Service hatches in a cleaning robot's plastic side panels are held by magnets alone, and need something to rest on and stick to. The panel is 3 mm ABS with a cut-out of 222 × 180 mm, its corners rounded to 9 mm. The hatch is 220 × 178 mm with 8 mm corner radii and 3 mm thick, lies flush in it, and has four 8 mm magnets level with its back, at ±103 and ±82 mm from its centre. A grip pocket, about 107 × 29 mm, projects behind the middle of the hatch, and hands must reach through to the fuses. Behind the panel there are 3 mm of room. Two per machine, 400 a year, in damp air.

The magnets need steel, and the shallow room behind the panel rules out a folded or moulded seat. A flat ring does both jobs. It is laser-cut from 0.91 mm galvanised sheet, whose zinc makes painting unnecessary, and glued to the back of the panel.

Outside it measures 240 × 198 mm, which gives a 9 mm lap for the glue all round the cut-out. Inside it leaves an opening of 200 × 158 mm, so the hatch rests on a ledge 10 mm wide and its face comes level with the panel.

The opening's corners have a 30 mm radius. They widen the steel just where the magnets land, while the straight sides stay narrow for the hand. Left as the laser cuts them, the opening's edges would be sharp, and sheet this thin can cut a hand that reaches through. So they are broken by 0.2 mm on both faces, before the ring is glued in. The zinc beside them still protects the strip of bare steel, which is about 1 mm wide. Whether thin sheet gives enough pull is to be tried with the finished hatch.

The part in CadQuery (millimetres):

```python
"""Hatch frame."""

import cadquery as cq

HATCH = (220, 178, 8)
HATCH_LEDGE = 10
HATCH_FRAME_T = 0.91
EDGE_BREAK = 0.2  # round the opening, on both faces: hands reach through


def rounded(w, h, r):
    """A rectangle with round corners, as thick as the frame."""
    return cq.Workplane("XY").rect(w, h).extrude(-HATCH_FRAME_T).edges("|Z").fillet(r)


w, h, r = HATCH
frame = rounded(w + 2 * HATCH_LEDGE, h + 2 * HATCH_LEDGE, r + HATCH_LEDGE)
frame = frame.cut(rounded(w - 2 * HATCH_LEDGE, h - 2 * HATCH_LEDGE, 30))
frame = (
    frame.edges("not |Z")
    .edges(cq.selectors.BoxSelector((-w / 2, -h / 2, -1), (w / 2, h / 2, 1)))
    .chamfer(EDGE_BREAK)
)

result = frame
```
